The floor of a benchtop vacuum oven's cabinet joins its castors, chamber supports and outer panels.

Sizes in mm: x runs back from the cabinet's front, y from its middle, z up from its underside.

- Front frame: back face at x 1.5. Rear panel: inner face at x 545.8. Side panels: inner faces at y ±258.8.
- Frame and rear panel have side flanges that start at z 23.
- Tapping screws of 4.2 mm hold the side panels at x 41.5, 273.5 and 505.5, and the rear panel at y -220, 0 and 220, all at z 11.
- M10 castor stems pass at x 26 and 350, y ±178. Rails on the floor join them and take the bending.
- M4 studs stand at (165, 60), (305, 60), (440, -225), (480, 30) and (40, 112).
- Oven and work weigh up to 135 kg; a rear castor takes about 410 N.
- 300 a year, without press tools.

The panels around the base set its outline, so I make it a shallow pan of 544.3 by 517.6 mm with a flange on all four sides. It is 304 stainless sheet, which needs no paint in a laboratory.

The flanges are 22 mm high. That leaves 1 mm below the flanges of the frame and rear panel, and puts the screws at mid-height. The sheet is 2 mm thick: a 4.2 mm tapping screw has a pitch of 1.4 mm, so it gets more than one full turn, which 1.2 mm sheet would not give. The pilot holes are 3.5 mm.

The rails carry the bending between castors, so the floor stays flat and plain, clamped at four 11 mm holes.

All 18 holes come in three sizes, which suits a turret punch; the brake then folds the flanges. Each corner is notched by 4 mm, so that neighbouring flanges don't collide as they fold.

The model, in OpenSCAD:

```openscad
// Base.

$fn = 96;

WIDTH = 520;
DEPTH = 547;
SKIN = 1.2;
FRAME_T = 1.5;
BASE_T = 2;
FLANGE = 22;
SIDE = WIDTH / 2;
INSIDE = WIDTH / 2 - SKIN;
SCREW_INSET = 11;
FOOT_SCREW_X = [41.5, 273.5, 505.5];
M10_CLEAR = 11;
STUD_HOLE = 4;
THICK_PILOT = 3.5;
REAR_SCREW_Y = [-220, 0, 220];
RIB_X = [76, 380];
LEG_Y = 168;
STEM_X = [-50, -30];
STEM_Y = 10;
CASTOR_X = RIB_X + STEM_X;
SPREADER_AT = [235, 90];
SPREADER_FOOT = 60;
RELAY_X = -70;
EARTH = [440, -225];
BASE_BONDS = [[480, 30], [40, 112]];

FOOT_STUDS = [for (x = [RELAY_X, -RELAY_X]) [x, -SPREADER_FOOT / 2]];
CASTOR_STEMS = [for (x = CASTOR_X, side = [-1, 1]) [x, side * (LEG_Y + STEM_Y)]];

length = DEPTH - SKIN - FRAME_T;
middle = FRAME_T + length / 2;

// A place that faces the back, with its own y upward.
module rear(x, y = 0, z = 0) {
    translate([x, y, z]) rotate([90, 0, 90]) children();
}

// A place that faces outward on the side -1 or +1, with its own y upward.
module flank(side, x, y, z = 0) {
    translate([x, side * y, z]) rotate([90, 0, side > 0 ? 180 : 0]) children();
}

// A filled U that stands on the origin, with bottom corners of radius r.
module trough(width, depth, r) {
    hull() {
        for (side = [-1, 1])
            translate([side * (width / 2 - r), r]) circle(r);
        translate([-width / 2, depth - 1]) square([width, 1]);
    }
}

// A U section of folded sheet that stands on the origin; inside radius t.
module channel(t, width, depth) {
    difference() {
        trough(width, depth, 2 * t);
        translate([0, t]) trough(width - 2 * t, depth, t);
    }
}

// A hole that reaches depth to both sides of its place.
module hole(d, depth) {
    cylinder(d = d, h = 2 * depth, center = true);
}

difference() {
    union() {
        rear(middle)
            linear_extrude(length - 4 * BASE_T, center = true)
                channel(BASE_T, 2 * INSIDE, FLANGE);
        flank(-1, middle, 0)
            linear_extrude(2 * (INSIDE - 2 * BASE_T), center = true)
                channel(BASE_T, length, FLANGE);
    }

    // Cover and rear screws
    for (side = [-1, 1], x = FOOT_SCREW_X)
        flank(side, x, SIDE, SCREW_INSET) hole(THICK_PILOT, 10);
    for (y = REAR_SCREW_Y)
        rear(DEPTH, y, SCREW_INSET) hole(THICK_PILOT, 10);

    // Castor stems
    for (at = CASTOR_STEMS)
        translate(at) hole(M10_CLEAR, 5);

    // Earth, bonds and spreader studs
    for (at = concat([EARTH], BASE_BONDS, [for (p = FOOT_STUDS) SPREADER_AT + p]))
        translate(at) hole(STUD_HOLE, 5);
}
```
